A robot's turret needs a fixed projection that ends its swing against a sliding stop on the base.

- Datum: the turret's flat underside, on the swing axis. The projection stands at 185 mm radius, opposite the stop's tooth when the swing is at zero.
- The iron turret can take a round seat there, up to 38 mm deep.
- The stop's tooth is 14 mm wide along the swing and 25 mm deep radially, centred on that radius, with parallel sides. Its top runs 2 mm below the underside; the stop's body begins 16 mm below it.
- Contact must come between 175° and 176° of swing, each way.
- Force along the swing: 28.4 kN at the drive's peak, 45 kN in a crash. The projection must survive both.
- It sits in dust, and is not replaced in service.
- 200 a year.

The crash force decides the material. The pin stands 14 mm below the turret and overlaps the tooth by 12 mm, so 45 kN acts about 8 mm from the root: 360 N m. The projecting end is 30 mm round with two flats 14 mm apart, a section modulus of about 900 mm³, which gives 400 MPa. Mild steel would bend; 42CrMo4, quenched and tempered to its usual yield of 750 MPa, stands this alone. But the tooth's inner edge meets the pin 12.5 mm from its middle, and twists it with 560 N m. The section's torsion modulus is about 1400 mm³, which gives 400 MPa of shear, and with the bending an equivalent stress of 800 MPa. So the pin must be hardened and tempered to 38 to 42 HRC, where this steel yields near 1100 MPa. The crash is still to be tested.

The flats set the angle. A full 30 mm round would touch the tooth (15 + 7) / 185 rad, or 6.8°, early, at 173.2°. With the flats, the tooth's inner edge at 172.5 mm radius is met first: (7 + 7) / 172.5 rad is 4.6°, so contact comes at 175.4° either way.

The upper 30 mm is turned to 32.05 mm for a press fit in a 32 mm bore. Its last cut comes after hardening, which can move the diameter by a few hundredths; carbide still turns this steel at 42 HRC. The smaller end leaves a step at the mouth of the seat. Turning makes all of it but the flats, which are milled. Both ends have 0.5 mm chamfers; the upper one leads the pin into its bore.

The model, in FreeCAD:

```python
"""Stop pin. z runs down from its upper end in the turret; the turret's underside is at z = 30. The swing runs along X at the pin."""

import FreeCAD as App
import Part
from FreeCAD import Vector

LEAD_IN = 0.5
PLAY = 0.04
STOP_PIN_D = 32
STOP_PIN_DEPTH = 30
STOP_PIN_REACH = 14
STOP_TOOTH = 14


def turned(profile):
    """Revolves corners (radius, height) about Z."""
    points = [Vector(r, 0, z) for r, z in profile]
    face = Part.Face(Part.makePolygon(points + points[:1]))
    return face.revolve(Vector(0, 0, 0), Vector(0, 0, 1), 360)


def flats(shape, low, high, across, reach, play=PLAY):
    """Two flats on a round end, facing along X."""
    inner = (across - play) / 2
    for x in (-reach, inner):
        shape = shape.cut(Part.makeBox(reach - inner, 2 * reach, high - low, Vector(x, -reach, low)))
    return shape.removeSplitter()


def stepped(outside):
    """A turned profile from (diameter, end) steps that start at 0, chamfered at both ends."""
    points, z = [], 0
    for d, end in outside:
        points += [(d / 2, z), (d / 2, end)]
        z = end
    (r0, z0), (r1, z1) = points[0], points[-1]
    return [(r0 - LEAD_IN, z0), (r0, z0 + LEAD_IN), *points[1:-1],
            (r1, z1 - LEAD_IN), (r1 - LEAD_IN, z1), (0, z1), (0, 0)]


STOP_PIN_LENGTH = STOP_PIN_DEPTH + STOP_PIN_REACH
STOP_PIN_PROFILE = stepped([(STOP_PIN_D + 0.05, STOP_PIN_DEPTH), (STOP_PIN_D - 2, STOP_PIN_LENGTH)])

part = turned(STOP_PIN_PROFILE)
part = flats(part, STOP_PIN_DEPTH, STOP_PIN_LENGTH, STOP_TOOTH, STOP_PIN_D / 2)

result = part
Part.show(result)
```
